This gear lifts the shoulder of a toy arm. It takes the drive from an upright pinion and passes it to a toothed sector on the arm. 50,000 a year.

It turns on a fixed 2 mm steel axle between two hangers. Measure along the axle from the first hanger's face; the second begins at 15.45 mm.

- Pinion: 10 teeth, module 1, 20°. Its axis crosses below the axle at 8.05 mm. Its teeth lie 8.6 to 13.1 mm below the axle.
- Sector: 26 teeth, module 1, teeth from 8.9 to 15.2 mm, then a solid shroud. Its axis is parallel to the axle, 20.0 mm away.
- Reduction from pinion to sector: close to 4:1.

With the arm held fast, the pinion pushes with up to 47 N and the sector with 64 N. Speeds are a few turns a minute, dry.

The sector's distance of 20 mm fixes the spur side at 14 teeth. The reduction then asks for about 22 face teeth on the other side: 2.2 x 26/14 = 4.09. Both sets go into one acetal moulding, so no joint carries the torque.

The face teeth have their pitch plane 5 mm from the pinion's axis and lie at 10.7 to 12.4 mm radius, inside the pinion's length. At 47 N, with 1.76 mm of tooth, they see about 50 MPa against 65 for acetal. This is the tightest spot. The spur teeth are 6.1 mm long and stop 0.3 mm short of the shroud.

Between the two sets the body passes over the pinion's end, which is 8.6 mm below the axle. I keep it to 16 mm in diameter, 0.6 mm clear. A ring-shaped hollow from the back thins it for moulding, and the 2.15 mm bore runs on the axle. But that hollow stops 1.5 mm before the spur teeth. Alone it would leave 4.8 mm of solid acetal between their roots and the bore, about three times the other walls, which would sink or form voids. So the spur's end has a ring-shaped hollow too, from 5.4 to 8 mm in diameter and 6 mm deep. It leaves 1.6 mm round the bore, 1.6 mm between the two hollows and 1.85 mm under the tooth roots. The spur teeth can spare the rest: they carry 11 N per mm of length, the face teeth 27.

CAD program (build123d, mm):

```python
"""Deck crown. It turns about z; the first hanger's face lies at z = -32.41, and the second hanger from there toward z = 0."""

import functools
import math
from build123d import *

WALL = 1.6
DRAFT = 0.6  # degrees
TAPER = math.tan(math.radians(DRAFT))
PIN_PLAY = 0.15
LEAD = 0.4  # lead-in chamfers
DOWEL = 2
ADDENDUM, DEDENDUM, ROOT_ROUND = 0.85, 1.15, 0.2  # in modules
CROWN_FACE = (0.97, 1.13)  # inner and outer end of a crown's teeth, as shares of its pitch radius
MEDIUM = 0.8
COARSE = 1.0
PINION_TEETH = 10
SLEEVE_TEETH = (16, 24, 32)  # claw, elbow, shoulder
DECK_GEAR_TEETH, DECK_CROWN_TEETH, DECK_SPUR_TEETH, SECTOR_TEETH = 30, 22, 14, 26


def polar(radius, angle, centre=(0, 0)):
    return centre[0] + radius * math.cos(math.radians(angle)), centre[1] + radius * math.sin(math.radians(angle))


def centres(module, teeth, other):
    return module * (teeth + other) / 2


def tip_d(module, teeth):
    return module * (teeth + 2 * ADDENDUM)


def crown_d(module, teeth):
    return round(module * teeth * CROWN_FACE[1] + 0.5, 1)


SHOULDER = (-13.5, 70.5)
CRANK_PIVOT = (19, 70)
SECTOR_X = (-23.5, -17.5, -12.5)
DECK_CROWN_Z = 62.1
DECK_CROWN_Y = SHOULDER[0] + math.sqrt(centres(COARSE, SECTOR_TEETH, DECK_SPUR_TEETH) ** 2 - (SHOULDER[1] - DECK_CROWN_Z) ** 2)
DECK_GEARS = [(side * math.sqrt(centres(MEDIUM, teeth, DECK_GEAR_TEETH) ** 2 - y * y), y)
              for teeth, y, side in zip(SLEEVE_TEETH, (SHOULDER[0], CRANK_PIVOT[0], DECK_CROWN_Y), (1, 1, -1))]
PINION_R = COARSE * PINION_TEETH / 2
DECK_CROWN_X = DECK_GEARS[2][0] - PINION_R


def disc(d, *places):
    with BuildSketch() as sketch:
        with Locations(*(places or [(0, 0)])):
            Circle(d / 2)
    return sketch.sketch


def outline(*points):
    """A polygon; a third number rounds that corner."""
    area = sum(a[0] * b[1] - b[0] * a[1] for a, b in zip(points, [*points[1:], points[0]]))
    with BuildSketch() as sketch:
        Polygon(*[point[:2] for point in (points if area > 0 else points[::-1])], align=None)
        for radius in {point[2] for point in points if len(point) > 2 and point[2]}:
            spots = [point[:2] for point in points if point[2:] == (radius,)]
            fillet([v for v in sketch.vertices() if any(math.dist((v.X, v.Y), spot) < 1e-4 for spot in spots)], radius)
    return sketch.sketch


def thinning(module):
    """Half the backlash of a pair."""
    return min(0.15 * module, 0.125)


def involute(angle):
    return math.tan(angle) - angle


@functools.cache
def spur(module, teeth):
    """Involute teeth with round roots, the first on +X."""
    pitch, pressure = module * teeth / 2, math.radians(20)
    base, tip, root = pitch * math.cos(pressure), pitch + ADDENDUM * module, pitch - DEDENDUM * module
    foot = root + ROOT_ROUND * module
    start = base if base > foot + 0.1 * module else foot
    half = lambda r: math.degrees((math.pi * module / 2 - thinning(module)) / (2 * pitch) + involute(pressure) - involute(math.acos(min(base / r, 1))))
    step, edges = 360 / teeth, []
    for k in range(teeth):
        for side in (-1, 1):
            flank = [polar(r, k * step + side * half(r)) for r in (start, (start + tip) / 2, tip)]
            edges.append(Edge.make_three_point_arc(*flank))
            if start > foot:
                edges.append(Edge.make_line(polar(foot, k * step + side * half(foot)), flank[0]))
        edges.append(Edge.make_line(polar(tip, k * step - half(tip)), polar(tip, k * step + half(tip))))
        edges.append(Edge.make_three_point_arc(polar(foot, k * step + half(foot)), polar(root, (k + 0.5) * step), polar(foot, (k + 1) * step - half(foot))))
    return Sketch([Face(Wire(edges))])


def prism(sketch, z0, z1, taper=DRAFT):
    """The sketch at z0, drawn out to z1 and narrowing on the way."""
    way = 1 if z1 > z0 else -1
    solids = extrude(Pos(0, 0, z0) * sketch, abs(z1 - z0), dir=(0, 0, way), mode=Mode.PRIVATE).solids()
    if taper:
        sides = lambda solid: [face for face in solid.faces() if abs(face.normal_at().Z) < 0.5]
        solids = [solid.draft(sides(solid), Plane((0, 0, z0), z_dir=(0, 0, way)), taper) for solid in solids]
    return Part(solids)


def pad(sketch, z0, z1, taper=DRAFT):
    add(prism(sketch, z0, z1, taper))


def pocket(sketch, z0, z1, taper=DRAFT):
    cut(prism(sketch, z0, z1, taper))


def plate(sketch, z0, z1):
    """Teeth and walls to 3 mm, which need no draft."""
    pad(sketch, z0, z1, 0)


def taper_of(length):
    """Short seats need no draft."""
    return 0 if length <= 3 else TAPER


def bore(d, z0, z1, *places, straight=False):
    """Round holes to z1, with a lead-in at their mouth z0."""
    taper = 0 if straight else taper_of(abs(z1 - z0))
    lead, end = math.copysign(LEAD, z1 - z0), d / 2 - abs(z1 - z0) * taper
    core = turned((0, z0), (d / 2 + LEAD, z0), (d / 2 - LEAD * taper, z0 + lead), (end, z1), (0, z1))
    cut(*[Pos(at) * core for at in places or [(0, 0)]])


def cut(*solids):
    add(list(solids), mode=Mode.SUBTRACT)


def turned(*points):
    """A profile in (radius, z), revolved about z."""
    return revolve(Plane.XZ * outline(*points), Axis.Z, mode=Mode.PRIVATE)


def crown_teeth(module, teeth, pitch_z, facing, pinion=PINION_TEETH, which=None):
    """Face teeth for a spur pinion, the first on +X, pointing up (1) or down (-1); they thin and lean more toward the rim."""
    sections, radius, pressure = [], module * pinion / 2, math.radians(20)
    for share in CROWN_FACE:
        lean = math.acos(math.cos(pressure) / share)
        thick = share * (math.pi * module - 2 * radius * (math.pi / 2 / pinion + involute(pressure) - involute(lean))) - thinning(module)
        half = lambda h: thick / 2 - (h + radius * (share - 1)) * math.tan(lean)
        root, tip = -(DEDENDUM + 0.05) * module, ADDENDUM * module
        corners = [(-half(root), root), (half(root), root), (half(tip), tip), (-half(tip), tip)]
        sections.append(Wire.make_polygon([(share * module * teeth / 2, y, pitch_z + facing * h) for y, h in corners]))
    tooth = Solid.make_loft(sections, ruled=True)
    return [Rot(0, 0, 360 * k / teeth) * tooth for k in which or range(teeth)]


def crown_root(module, pitch_z, facing):
    return pitch_z - facing * DEDENDUM * module


root = crown_root(COARSE, DECK_CROWN_X, 1)
with BuildPart() as crown:
    plate(disc(crown_d(COARSE, DECK_CROWN_TEETH)), root - WALL, root)
    add(crown_teeth(COARSE, DECK_CROWN_TEETH, DECK_CROWN_X, 1))
    pad(disc(tip_d(COARSE, DECK_SPUR_TEETH) + 0.3), root, SECTOR_X[0] - 0.1)
    plate(spur(COARSE, DECK_SPUR_TEETH), SECTOR_X[0] - 0.1, SECTOR_X[1])
    pocket(disc(12.4) - disc(5.4), root - WALL, SECTOR_X[0] - WALL)
    pocket(disc(8) - disc(5.4), SECTOR_X[1], SECTOR_X[0])  # under the spur teeth, a wall short of the other hollow
    bore(DOWEL + PIN_PLAY, root - WALL, 0, straight=True)

result = crown.part
```
